When a 0.5 kg battery is pushed home, this sliding bolt must snap behind a fixed catch, and a gloved thumb must release it. Datum: the battery's rear face on the centreline; x aft, z up from the catch's underside.

The catch spans x -3.2 to 3 and y ±24.5, and is 2.9 mm high. The battery moves forward to go in. The bolt slides vertically in a channel in the battery's end cap: x -12 to -3.7, y ±7.3, floor at z -28.6. A window in the rear face, y ±5.3, from z -27.1 to -17.4, lets the thumb reach it. A spring, 5 mm across, stands at x -7.9 on a seat at z -36.4. It is 15 mm long when fitted and pushes up with 3 N, rising to 5.5 N after 4.2 mm more.

In a bump the battery pulls aft with about 100 N. Expect dust and splashes; 400 a year.

The bolt stands 2.9 mm up behind the catch. Its foot rests 4.2 mm above the channel's floor, so a full press clears the catch by 1.3 mm.

It is 14 mm wide and 7.75 mm thick, with 0.3 mm of play at each side of the channel. Against the catch it bears on 14 × 2.9 = 41 mm², so 100 N gives 2.5 MPa. PA12 carries that easily, and powder printing forms bolt and thumb piece together.

The top slopes on its forward side, falling 4 mm, so its front edge starts 1.1 mm below the catch. Pushing the battery in therefore presses the bolt down without a hand on it. The rear side is upright, so a pull cannot cam it open.

The thumb piece, 10 mm wide and 5 mm high, stands 6.5 mm out of the rear face and has three ribs on top for a glove. Its top edge meets the window and stops the upward travel. A 5.5 mm hole, 3 mm deep, in the foot holds the spring upright.

CAD program (build123d, mm):

```python
"""Battery latch. x points aft and z up, as in the brief, but the brief's datum lies here at x 135, y 0, z 72.4."""

from build123d import *

UP = (0, 0, 1)
PORT = (0, -1, 0)
BATTERY_X = (39, 135)
LATCH_X = (123.25, 131)
LATCH_HALF = 7
LATCH_Z = (48, 75.3)
THUMB_Z = (50, 55)
THUMB_OUT = 6.5
SPRING_D = 5
SPRING_Z = 36
SPRING_FITTED = 15


def seats(out, points):
    """Planes at these points, whose z points along out."""
    return [Plane(origin=p, z_dir=out) for p in points]


def level(points, z):
    return [(x, y, z) for x, y in points]


def both(half):
    return (-half, half)


def sunk(seat, depth):
    return seat.offset(-depth).location


CUT = Mode.SUBTRACT
FAR = 200


def outline(corners, plane=Plane.XY):
    """A polygon; a corner's third number is its radius."""
    with BuildSketch(plane) as sketch:
        with BuildLine():
            FilletPolyline([c[:2] for c in corners], radius=[c[2] if len(c) > 2 else 0 for c in corners], close=True)
        make_face()
    return sketch.sketch


def pegs(places, d, start, end, mode=Mode.ADD):
    """A cylinder at each seat, from one depth under it to another."""
    with Locations(*[sunk(p, (start + end) / 2) for p in places]):
        Cylinder(d / 2, abs(end - start), mode=mode)


def disc(d, z0, z1, mode=Mode.ADD, at=((0, 0),)):
    pegs(seats(UP, level(at, 0)), d, -z0, -z1, mode)


def across(corners, ys=both(FAR), mode=Mode.ADD):
    """A side profile in (x, z), extruded between two y."""
    extrude(outline(corners, Plane.XZ.offset(-max(ys))), abs(ys[1] - ys[0]), dir=PORT, mode=mode)


(front, back), (foot, top) = LATCH_X, LATCH_Z
with BuildPart() as latch:
    across([(front, foot), (back, foot), (back, top), (back - 1, top), (front, top - 4)], both(LATCH_HALF))
    tip, (low, high) = BATTERY_X[1] + THUMB_OUT, THUMB_Z
    ribs = [(tip - 2 * k + dx, high + dz) for k in range(3) for dx, dz in ((0, 0), (-0.9, 0), (-1.5, -0.9), (-2, -0.9))]
    across([(back, low), (tip, low, 1.5), *ribs, (ribs[-1][0], high), (back, high)], both(LATCH_HALF - 2))
    disc(SPRING_D + 0.5, foot, SPRING_Z + SPRING_FITTED, CUT, [(sum(LATCH_X) / 2, 0)])

result = latch.part
```
